In each of a cabinet's two drawers, the right-hand side joins the front, back and bottom of the box and hangs the box on a ball slide, with 50 N of contents. From its front lower corner, the drawer front offers 6 mm dowels 48 and 112 mm up; a 6 mm bottom sheet, centred 24 mm up, slides in from the rear; a 15 mm back is centred 228 mm behind the front. The slide's inner rail, 20 mm high, lies on the outer face from 2 to 245 mm behind the front, centred 12 mm up, with 4 x 13 screws at 37, 127 and 217 mm. There is room for a piece 265 mm long and 170 mm high, and the two drawers together call for 6,000 a year.

I make it of 15 mm plywood, whose crossed layers hold dowels in the end and screws in the face. It is 250 mm long, enough to back the whole slide rail, and 132 mm high.

The bottom's groove is 6.5 mm wide, which leaves room for paint, and 6 mm deep, which leaves 9 mm of wood. It runs from end to end, so it can be cut in one pass and the sheet can enter from behind.

The slide's screws sit 12 mm up, below the groove, where the plywood still has its full thickness. Their pilot holes are 12 mm deep and don't break through. Two countersunk screws hold the back, at the same heights as the front's dowels, well above the slide.

The part in CadQuery (millimetres):

```python
"""Right drawer side."""

import cadquery as cq

SLIDE_L = 250
SLIDE_STEEL = 1
DRAWER_RAIL_HOLES = (35, 125, 215)
SLIDE_SET_BACK = 2
SLIDE_SCREW = 13
BOX_T, BOX_H, BOX_SLIDE_Z = 15, 132, 12
BOX_PLAY = 0.5  # a side, of which paint takes half: the slides take up a narrow box but bind on a wide one
BOX_BACK_Y = 228
GROOVE_Z = 24
GROOVE_W = 6.5
GROOVE_D = 6
BOX_FIX_Z = (48, 112)  # dowels in front, screws behind
SMALL_DOWEL_D, DOWEL_L, DOWEL_FACE = 6, 30, 12  # DOWEL_FACE: the length in a board's face
SCREW_CLEAR = 4.5
SCREW_HEAD = 8

FRONT = cq.Workplane("XZ")
RIGHT = cq.Workplane("YZ", origin=(BOX_T, 0, 0))


def pilot(body, points, screw_d, reach):
    return body.pushPoints(points).hole(round(0.7 * screw_d, 1), round(reach + 1))


def edge_dowels(body, points, d):
    return body.pushPoints(points).hole(d, DOWEL_L - DOWEL_FACE + 1.5)


groove = (
    cq.Workplane("XY", origin=(0, 0, GROOVE_Z - GROOVE_W / 2))
    .box(GROOVE_D, SLIDE_L, GROOVE_W, centered=False)
)
side = cq.Workplane("XY").box(BOX_T, SLIDE_L, BOX_H, centered=False).cut(groove)
side = edge_dowels(side.copyWorkplane(FRONT), [(BOX_T / 2, z) for z in BOX_FIX_Z], SMALL_DOWEL_D)
side = (
    side.copyWorkplane(RIGHT)
    .pushPoints([(BOX_BACK_Y, z) for z in BOX_FIX_Z])
    .cskHole(SCREW_CLEAR, SCREW_HEAD, 90)
)
side = pilot(
    side.copyWorkplane(RIGHT),
    [(SLIDE_SET_BACK + y, BOX_SLIDE_Z) for y in DRAWER_RAIL_HOLES],
    4,
    SLIDE_SCREW - SLIDE_STEEL - BOX_PLAY,
)

result = side
```
